Please design the back and sides of a wall-hung electrical cabinet of about 32 kg, for dry rooms. Separate end walls are spot welded inside its top and bottom. Datum: middle of the back's rear face; X across, Y up, Z to the front.

- A front panel 508 × 889 closes it at Z 146. Six clamps pull from behind on its side edges, at Y −340, 70 and 340, and need metal in to X ±235.
- Four M6 weld studs at (±133.5, ±381) carry the interior. Their heads stand 2.2 behind the back and must clear the wall.
- An earth bar takes M4 thread-cutting screws at (230, 137.3) and (230, 216.7); keep the same places on the left, and on both sides at Y −137.3 and −216.7.
- An earth lug 19 wide sits on an M6 press-in stud at (205, −408.5), pointing to −X, and must not turn.
- Branch wires are tied to the back at (±210, ±63.5) or near.

12,000 a year.

One galvanised sheet, 1.5 mm thick, folds into a U with inturned lips 19 mm wide, which give the clamps their edge at X 235. It is pierced, embossed and blanked in a die, then folded on the brake. Galvanised steel needs no paint, so the earth parts seat on bare metal.

Embossed feet stand 4 mm behind the back, so the 2.2 mm stud heads clear the wall by 1.8. Four have 10 mm holes for wall screws. Two more carry keyholes, 13.5 mm at the eye and 9 at the slot; the upper one lets the box hang on a screw before it is fixed.

A 1.5 mm sheet holds only two M4 threads. Collars drawn 1.4 mm to the rear make 2.9 mm, or four. Two half-sheared pips beside the earth lug stop it turning. Four lanced bridges take the cable ties, so no loose parts are needed there.

CAD program (CadQuery, mm):

```python
"""Box."""

from math import radians, tan
import cadquery as cq

SIDES = (-1, 1)
M4_PILOT = 3.3
STUD_HOLE = 6
WIDTH, HEIGHT = 508, 889
MID_Z = HEIGHT / 2
BOX_DEPTH = 146
SHEET = 1.5
LIP = 19
FOOT_HEIGHT, FOOT_FLAT, FOOT_HOLE = 4, 23, 10
FOOT_X, FOOT_Y = 188.5, 363
FEET = [(side * FOOT_X, end * FOOT_Y) for side in SIDES for end in SIDES]
KEYHOLE_Y, KEYHOLE_FLAT, KEYHOLE_EYE, KEYHOLE_SLOT, KEYHOLE_LENGTH = 355, 44, 13.5, 9, 17.5
BRIDGES = [(-210, 63.5), (-195, -63.5), (195, 63.5), (210, -63.5)]
BRIDGE_LENGTH, BRIDGE_WIDTH, BRIDGE_HEIGHT = 20, 4.5, 3.5
MOUNT_X = 133.5
MOUNT_Y = 381
MOUNT_HOLE = 6.2
GROUND_X = 230
GROUND_Y = 177
GROUND_PITCH = 7.94
GROUND_FIXING = 5
GROUND_SPAN, GROUND_COLLAR = 2 * GROUND_FIXING * GROUND_PITCH, 1.4
GROUND_HOLES = [(side * GROUND_X, end * GROUND_Y + k * GROUND_SPAN / 2) for side in SIDES for end in SIDES for k in SIDES]
EARTH_STUD_X, EARTH_STUD_Z = 205, 36
GROUND_LUG_WIDTH = 19
GROUND_PIP, GROUND_PIP_HEIGHT, GROUND_PIP_SET = 5, 0.9, 23
GROUND_PIPS = [(EARTH_STUD_X - GROUND_PIP_SET, EARTH_STUD_Z - MID_Z + side * (GROUND_LUG_WIDTH + GROUND_PIP + 0.5) / 2) for side in SIDES]


def discs(points, d, height):
    return cq.Workplane("XY").pushPoints(points).circle(d / 2).extrude(height)


def cones(points, flat, z):
    """Cones that widen upwards at 45 degrees, with their tops at z."""
    cone = cq.Solid.makeCone(flat / 2, flat / 2 + FOOT_HEIGHT, FOOT_HEIGHT)
    return [cq.Workplane(obj=cone).translate((x, y, z - FOOT_HEIGHT)) for x, y in points]


def mirrored(path):
    return path + [(-x, y) for x, y in reversed(path)]


keyholes = [(0, end * KEYHOLE_Y) for end in SIDES]
reach, side = BRIDGE_LENGTH / 2 + 2, BRIDGE_WIDTH / 2

# Folded sheet, open at the front between two lips
inside = (
    cq.Workplane("XY", origin=(0, 0, SHEET))
    .box(WIDTH - 2 * SHEET, HEIGHT, BOX_DEPTH - 2 * SHEET, centered=(True, True, False))
    .edges("|Y")
    .fillet(SHEET)
)
opening = cq.Workplane("XY", origin=(0, 0, BOX_DEPTH)).box(WIDTH - 2 * LIP, HEIGHT, BOX_DEPTH)
part = (
    cq.Workplane("XY")
    .box(WIDTH, HEIGHT, BOX_DEPTH, centered=(True, True, False))
    .edges("|Y")
    .fillet(2 * SHEET)
    .cut(inside)
    .cut(opening)
)

# Embossed feet stand the box off the wall; their slopes are 45 degrees and have no blends
for places, flat in ((FEET, FOOT_FLAT), (keyholes, KEYHOLE_FLAT)):
    for cone in cones(places, flat, 0):
        part = part.union(cone)
    for cone in cones(places, flat, SHEET):
        part = part.cut(cone)

# Lanced bridges for cable ties
miter = SHEET / 2 * tan(radians(45 / 2))
foot, crest = BRIDGE_LENGTH / 2, BRIDGE_LENGTH / 2 - BRIDGE_HEIGHT
arch = mirrored([
    (crest - miter, BRIDGE_HEIGHT),
    (foot - miter, 0),
    (reach, 0),
    (reach, SHEET),
    (foot + miter, SHEET),
    (crest + miter, BRIDGE_HEIGHT + SHEET),
])
bridge = (
    cq.Workplane("YZ")
    .polyline(arch)
    .close()
    .extrude(side, both=True)
    # outsides of the bends
    .edges("|X and (>Z or <Z)")
    .filter(lambda e: abs(e.Center().y) < foot)
    .fillet(SHEET / 2 + SHEET)
    # insides of the bends
    .edges("|X")
    .filter(
        lambda e: any(
            abs(abs(e.Center().y) - y) < 0.01 and abs(e.Center().z - z) < 0.01
            for y, z in ((foot + miter, SHEET), (crest - miter, BRIDGE_HEIGHT))
        )
    )
    .fillet(SHEET / 2)
)
part = part.cut(cq.Workplane("XY").pushPoints(BRIDGES).rect(2 * side, 2 * reach).extrude(10, both=True))
for x, y in BRIDGES:
    part = part.union(bridge.translate((x, y, 0)))

# Drawn collars give the ground bar's screws four threads
part = part.union(discs(GROUND_HOLES, M4_PILOT + SHEET, -GROUND_COLLAR))
# Two half-sheared pips keep the ground lug from turning
part = part.union(discs(GROUND_PIPS, GROUND_PIP, SHEET + GROUND_PIP_HEIGHT))
part = part.cut(discs(GROUND_PIPS, GROUND_PIP, GROUND_PIP_HEIGHT))

holes = (
    cq.Workplane("XY")
    .pushPoints(FEET)
    .circle(FOOT_HOLE / 2)
    .extrude(10, both=True)
    .pushPoints(keyholes)
    .slot2D(KEYHOLE_LENGTH + KEYHOLE_SLOT, KEYHOLE_SLOT, 90)
    .extrude(10, both=True)
    .pushPoints([(0, end * (KEYHOLE_Y - KEYHOLE_LENGTH / 2)) for end in SIDES])
    .circle(KEYHOLE_EYE / 2)
    .extrude(10, both=True)
    .pushPoints([(i * MOUNT_X, j * MOUNT_Y) for i in SIDES for j in SIDES])
    .circle(MOUNT_HOLE / 2)
    .extrude(10, both=True)
    .pushPoints([(EARTH_STUD_X, EARTH_STUD_Z - MID_Z)])
    .circle(STUD_HOLE / 2)
    .extrude(10, both=True)
    .pushPoints(GROUND_HOLES)
    .circle(M4_PILOT / 2)
    .extrude(10, both=True)
)

result = part.cut(holes)
```
